Someone with pliers or a screwdriver may try to twist the whole lock out of a server's plastic front cover. This part must stop the barrel from turning under 2 N m.

The barrel is 10 mm in diameter with two flats 8.8 mm apart, lying horizontally above and below its axis. Seen from the front, with the barrel's axis as datum, two plastic bosses of 6.6 mm diameter stand 10.7 mm left and 8.3 mm down, and 12.8 mm right and 3 mm up. A nut 13 mm across flats clamps the part against a plastic collar and may take 2 mm of thread for it. Indoor air. 40,000 a year.

Turning the barrel has to load the two bosses sideways, as far from the axis as they stand. They lie 13.6 and 13.1 mm out, so 2 N m puts 2,000/26.7 = 75 N on each. Over a 6.6 mm boss and 2 mm of plate that is under 6 MPa, which the plastic bears easily.

The flats are the harder spot, so the plate is steel: galvanised DX51D, 2 mm thick, blanked and pierced in one stroke. The one stroke also keeps the three holes true to each other.

The middle hole is a double-D, 8.9 mm over the flats. A 16.5 mm hub surrounds it and gives the nut a full seat. Two arms end in eyes 13.2 mm across with 6.9 mm holes, loose enough to drop over both bosses. The webs round the holes stay above 3 mm, and the inner corners where arms meet hub are rounded.

The model, in FreeCAD:

```python
"""Lock plate. Its double-D takes the barrel's flats, and its eyes the two plastic bosses.

The origin lies on the barrel's axis, where the plate meets the collar. Seen from the front, x runs right and y down; z runs to the rear.
"""

from math import atan2, cos, degrees, hypot, radians
import FreeCAD as App
import Part
from FreeCAD import Vector

PITCH = 7
COLUMN = PITCH * cos(radians(30))
FIT = 0.1
LOCK_SCREWS = ((159, -1.3), (182.5, 10))
LOCK_COLUMN, LOCK_ROW = 28, 1
LOCK_X, LOCK_Z = LOCK_COLUMN * COLUMN, LOCK_ROW * PITCH
LOCK_D = 10
LOCK_FLATS = 8.8
PLATE_T, PLATE_HOLE, PLATE_EYE, PLATE_HUB = 2, 6.9, 13.2, 16.5  # the steel plate that keys the barrel to two bosses

eyes = [(x - LOCK_X, LOCK_Z - z) for x, z in LOCK_SCREWS]
plate = Part.makeCylinder(PLATE_HUB / 2, PLATE_T)
for x, y in eyes:
    length, r = hypot(x, y), PLATE_EYE / 2
    outline = Part.Wire([
        Part.LineSegment(Vector(0, -r, 0), Vector(length, -r, 0)).toShape(),
        Part.Arc(Vector(length, -r, 0), Vector(length + r, 0, 0), Vector(length, r, 0)).toShape(),
        Part.LineSegment(Vector(length, r, 0), Vector(0, r, 0)).toShape(),
        Part.LineSegment(Vector(0, r, 0), Vector(0, -r, 0)).toShape(),
    ])
    arm = Part.Face(outline).extrude(Vector(0, 0, PLATE_T))
    arm.rotate(Vector(0, 0, 0), Vector(0, 0, 1), degrees(atan2(y, x)))
    plate = plate.fuse(arm)
plate = plate.removeSplitter()

corners = [
    e
    for e in plate.Edges
    if e.BoundBox.ZLength > PLATE_T / 2
    and abs(hypot(e.CenterOfMass.x, e.CenterOfMass.y) - PLATE_HUB / 2) < FIT
]
plate = plate.makeFillet(PLATE_T, corners)
for x, y in eyes:
    plate = plate.cut(Part.makeCylinder(PLATE_HOLE / 2, PLATE_T, Vector(x, y, 0)))

flats = LOCK_FLATS + FIT
barrel = Part.makeCylinder((LOCK_D + FIT) / 2, PLATE_T).common(
    Part.makeBox(PLATE_HUB, flats, PLATE_T, Vector(-PLATE_HUB / 2, -flats / 2, 0))
)

result = plate.cut(barrel)
Part.show(result)
```
